The lower backbone of a pipette's drive holds everything between motor plate and tip. Zero is the plate's three screw posts, at (11, ±8.6) and (-14, 0), x toward the back. Shell ribs grip it from 0 to 2.4 mm, and the shells close on a cone of 10.05 mm radius at 0 and 9.5 mm at 46. Inside, a slide with a 15.6 mm flange moves down to 25.2 mm; its stem, 6.2 mm across at the end, must stop at 54.2, and a 5 mm rod goes on through. A 2 mm guide pin at x = -6.6 spans 0.5 to 35.5. An 8.6 mm spring rests at 47, where two 4 x 2.5 mm prongs pass at y = ±6.55. The slide's flag meets a 5 mm long light gate at 22.7, and a 7 x 6 mm socket sits at 5.4, both at the back. Outside come threads M19 x 0.75 at 46 to 49.5 and M10 x 0.75 at 56.3 to 64. Tips push up with 15 N; a stalled drive gives 80 N. 5,000 a year.

So many positions on one axis ask for one stiff piece: PA6 with 30% glass, injection moulded. One core forms the inside, and two split jaws form both outer threads.

A 2.4 mm flange takes the posts' screws and the shells' ribs. The barrel below follows the shells' cone outside; its bore narrows from 17.2 to 16.2 mm, which leaves a wall near 1.4 mm. Its root at the flange has a 0.7 mm radius.

A 2.5 mm floor at 47 mm carries the spring and has slots of 4.4 x 2.8 mm for the prongs. From it a pillar rises to 25.7 mm, 0.5 mm below the slide's lowest flange position, and grips the last 9.8 mm of the guide pin. The slots' outer corners are trimmed to the bore's 8.1 mm radius. Left square, they would lie 8.25 mm from the axis, 0.15 mm behind the bore's wall, and would lock the core as it leaves; the prongs' corners, at 8.05 mm or less, still pass.

In the nose the bore steps from 7 to 5.5 mm at 54.2 mm, which stops the stem and lets the rod pass. A tunnel along the back gives the slide's flag its way, with a window for the light gate and the socket's seat on its roof.

The part in CadQuery (millimetres):

```python
"""Frame. x points to the back of the handle; z = 0 is the top of the flange. The socket stands on the tunnel's roof; the home gate sits in a window at its end."""

import cadquery as cq

SHUT_OFF = 3
NECK_X = 142
RING_THREAD = 19
RIB_T = 1.4
CLEAR_D = 2.4
POSTS = [(11, -8.6), (11, 8.6), (-14, 0)]
FRAME_X = 96
FLANGE_T = 2.4
BARREL_R = 10.05
BORE_R = 8.1  # at the floor
FLOOR_X = 143
FRAME_END = 145.5
NOSE_X = 160
NOSE_D = 10
SLIDE_TOP = 96.2
SLIDE_L = 33.5
SLIDE_FLANGE = (2, 4.5)
GUIDE_Y = -6.6
GUIDE_X = 96.5
GUIDE_D = 2
GUIDE_L = 35
FLAG_R = (4.8, 10.3)
TUNNEL_R = 12
TUNNEL_W = 11.6
GATE_X = 118.7
GATE_L = 5
SOCKET = (7, 6, 7)
ROOF_R, GATE_SEAT, ROOT_R = FLAG_R[1] + 0.5, (GATE_X - GATE_L / 2 - 0.05 - FRAME_X, GATE_X + GATE_L / 2 - FRAME_X), 0.7
RISE, FREE_RUN, EJECTION, OVERRUN = 13.5, 2.5, 4, 0.5  # 12.73 draws 10 microlitres; blow-out takes 2 of the free run; ejection ends short of the stop
SLIDE_X, DROP = SLIDE_TOP + RISE, FREE_RUN + EJECTION + OVERRUN
HUB_D = 5
PRONG_R = 6.55
PRONG = (4, 2.5)
HUB_X = SLIDE_X + SLIDE_L


def mirrored(half):
    """A whole outline from the points of its +y half."""
    return half + [(x, -y) for x, y in reversed(half) if y]


def turned(profile, start=0):
    """Revolves (radius, station) points about z, with z = 0 at the station start."""
    points = [(r, x - start) for r, x in profile]
    return cq.Workplane("XZ").polyline(points).close().revolve(360, (0, 0, 0), (0, 1, 0))


def pins(places, d, z0, z1, taper=0):
    """Round bosses or holes of diameter d at z0, which narrow by taper toward z1."""
    return cq.Workplane("XY", origin=(0, 0, z0)).pushPoints(places).circle(d / 2).extrude(z1 - z0, taper=taper)


def blocks(places, length, width, z0, z1, taper=0):
    """Ribs or pockets of length x width at z0, which narrow by taper toward z1."""
    return cq.Workplane("XY", origin=(0, 0, z0)).pushPoints(places).rect(length, width).extrude(z1 - z0, taper=taper)


def frame_ways():
    """The flag's way (a tunnel as wide as the home gate, then a slit), and the prongs' slots in the floor."""
    return (
        blocks([(ROOF_R - 3, 0)], 6, 8.4, 0, GATE_SEAT[1], taper=0.5)
        .union(blocks([(FLAG_R[1] - 3, 0)], 6, 3, GATE_SEAT[1], GATE_X + DROP + 0.4 - FRAME_X, taper=SHUT_OFF))
        .union(
            blocks([(0, -PRONG_R), (0, PRONG_R)], PRONG[0] + 0.4, PRONG[1] + 0.3, FLOOR_X - FRAME_X, FRAME_END - FRAME_X)
            .intersect(pins([(0, 0)], 2 * BORE_R, 0, NOSE_X - FRAME_X))  # no corner behind the bore's wall, so that the core can leave
        )
    )


floor, stop, guide = FLOOR_X - FRAME_X, HUB_X + DROP, SLIDE_X + DROP + SLIDE_FLANGE[1] + 0.5 - FRAME_X

outline = mirrored([(18.5, 4), (13.8, 5.4), (13.4, 10.6), (5, 12.4), (-3, 12.6), (-10, 9.5), (-16.6, 2.6)])
flange = cq.Sketch().polygon(outline + outline[:1]).vertices().fillet(1.5)
barrel = turned([(0, FRAME_X), (BARREL_R, FRAME_X), (RING_THREAD / 2, NECK_X), (RING_THREAD / 2, FRAME_END), (NOSE_D / 2, FRAME_END), (NOSE_D / 2, NOSE_X), (0, NOSE_X)], FRAME_X)
bore = turned([(0, FRAME_X), (8.6, FRAME_X), (BORE_R, FLOOR_X), (3.6, FLOOR_X), (3.5, stop), (HUB_D / 2 + 0.25, stop), (HUB_D / 2 + 0.15, NOSE_X), (0, NOSE_X)], FRAME_X)

part = (
    cq.Workplane("XY")
    .placeSketch(flange)
    .extrude(FLANGE_T)
    .union(barrel)
    .union(blocks([(TUNNEL_R - 2.25, 0)], 4.5, TUNNEL_W, FLANGE_T, GATE_SEAT[1], taper=0.5))
)
root = cq.selectors.BoxSelector((-8, -7, FLANGE_T - 0.1), (TUNNEL_R - 1, 7, FLANGE_T + 0.1))
part = part.edges(root).fillet(ROOT_R)  # all round but for the socket's seat

result = (
    part.cut(blocks([(TUNNEL_R, 0)], 4, 8, *GATE_SEAT))
    .union(blocks([(TUNNEL_R + 0.75, way * (SOCKET[0] / 2 + 0.75)) for way in (-1, 1)], 2.5, RIB_T, FLANGE_T, FLANGE_T + SOCKET[1], taper=0.5))
    .cut(bore)
    .union(pins([(GUIDE_Y, 0)], 4.2, floor, guide, taper=0.5))
    .union(blocks([(GUIDE_Y - 1.2, 0)], 2, 3.4, floor, guide, taper=0.5))
    .cut(pins([(GUIDE_Y, 0)], GUIDE_D - 0.02, guide, GUIDE_X + GUIDE_L - FRAME_X))
    .cut(frame_ways())
    .cut(pins(POSTS, CLEAR_D, 0, FLANGE_T))
)
```
